A sensor mast stands on a vehicle's roof. Its base needs a weather cover that also carries three small cameras and a whip antenna. Datum: the mast's axis at the top of the fixing posts, x across, y forward.

- The mast is a 134 mm column; the cover goes on last, from above
- Four M4 posts at x ±143, y ±70, their tops 2.5 above the roof
- Cable glands 22 high above the roof at x ±80, y ±48 must be covered
- Cameras look left, right and back; each has a 40 × 30 base, an M12 stud and an eye that swivels in the base and is clamped at any angle, and weighs about 30 g
- The whip has an M12 stud and stands beside the rear camera
- The roof ends 145 ahead of the axis
- Water that gets in must run out; sun, rain and a knock from a hand
- 200 a year

Cameras on three sides want sloping seats round a round column. That is a hipped shape, which folded sheet would make only with many welded seams. At 200 a year I vacuum-form it from 4 mm ABS sheet over one cheap form, and paint it against the sun. Forming stretches the sheet to about 1.4 times its area, which leaves a wall of about 2.9 mm on average; the model shows 3 throughout.

The form needs draft and soft edges: the lower sides lean by about 6 degrees, and the edges have 5 mm radii inside and 8 outside. A flat brim, 300 × 230, takes the four screws. The body rises 55 mm, enough for glands and cable bends.

The side slopes lie about 29 degrees from level and the rear one about 56. Each has a 12.2 mm hole for its camera, and the rear slope has another for the whip, 42 mm aside, clear of the camera's base.

The top is routed out to 135 mm, half a millimetre clear of the column all round, for sealant. The brim is plain underneath, so water drains over the 2.5 mm gap on every side.

The model, in FreeCAD:

```python
"""Pedestal foot."""

import FreeCAD as App
import Part
from FreeCAD import Vector

SHELL = 3  # wall of the ABS covers
CLEAR = {3: 3.4, 4: 4.5, 5: 5.5, 6: 6.6, 8: 9, 10: 11, 12: 12.2, 22: 22.3}  # clearance holes
COLUMN_D = 134
FOOT_W, FOOT_L, FOOT_R, FOOT_BRIM, FOOT_EAVES, FOOT_H, FOOT_TOP, FORM_R = 300, 230, 20, 14, 25, 55, 160, 5
FOOT_SCREWS = [(x, y) for x in (-143, 143) for y in (-70, 70)]
WHIP_X = 42
X, Y, Z = Vector(1, 0, 0), Vector(0, 1, 0), Vector(0, 0, 1)


def crowned(rows, grow):
    """A hipped form through rows of (z, width, length), with every face pushed out by grow and its edges rounded."""
    outlines = []
    for z, wide, long in rows:
        x, y = wide / 2, long / 2
        outlines.append(Part.makePolygon([Vector(-x, -y, z), Vector(x, -y, z), Vector(x, y, z),
                                          Vector(-x, y, z), Vector(-x, -y, z)]))
    form = Part.makeLoft(outlines, True, True)
    return form.makeOffsetShape(grow, 0.0001, inter=True, join=0)


EDGE_R = FORM_R + SHELL  # outer radius at the edges of the formed covers
FOOT_ROWS = [(-5, FOOT_W - 2 * (FOOT_BRIM + EDGE_R), FOOT_L - 2 * (FOOT_BRIM + EDGE_R)),
             (FOOT_EAVES - FORM_R, FOOT_W - 2 * (FOOT_BRIM + EDGE_R) - 5, FOOT_L - 2 * (FOOT_BRIM + EDGE_R) - 5),
             (FOOT_H - EDGE_R, FOOT_TOP - EDGE_R, FOOT_TOP - 2 * EDGE_R)]


def foot_slope(way, aside=0):
    """The middle of the foot's outer slope that faces that way, as a point and a normal."""
    a, b = [Vector(way.x * wide / 2, way.y * long / 2, z) for z, wide, long in FOOT_ROWS[1:]]
    along = Z.cross(way)
    normal = (a - b).cross(along)
    normal.normalize()
    return (a + b) * 0.5 + normal * EDGE_R + along * aside, normal


CAMERA_SEATS, WHIP_SEAT = [foot_slope(-X), foot_slope(X), foot_slope(-Y)], foot_slope(-Y, WHIP_X)

brim = Part.makeBox(FOOT_W, FOOT_L, SHELL, Vector(-FOOT_W / 2, -FOOT_L / 2, 0))
brim = brim.makeFillet(FOOT_R, [e for e in brim.Edges if e.BoundBox.ZLength > SHELL / 2])

foot = crowned(FOOT_ROWS, EDGE_R).fuse(brim)
foot = foot.cut(crowned(FOOT_ROWS, FORM_R))
foot = foot.common(Part.makeBox(2 * FOOT_W, 2 * FOOT_L, 2 * FOOT_H, Vector(-FOOT_W, -FOOT_L, 0)))

holes = [Part.makeCylinder((COLUMN_D + 1) / 2, 2 * SHELL, Vector(0, 0, FOOT_H), -Z)]
for x, y in FOOT_SCREWS:
    holes.append(Part.makeCylinder(CLEAR[4] / 2, SHELL, Vector(x, y, 0)))
for middle, normal in (*CAMERA_SEATS, WHIP_SEAT):
    holes.append(Part.makeCylinder(CLEAR[12] / 2, SHELL + 2, middle + normal, -normal))
for hole in holes:
    foot = foot.cut(hole)

result = foot.removeSplitter()
Part.show(result)
```
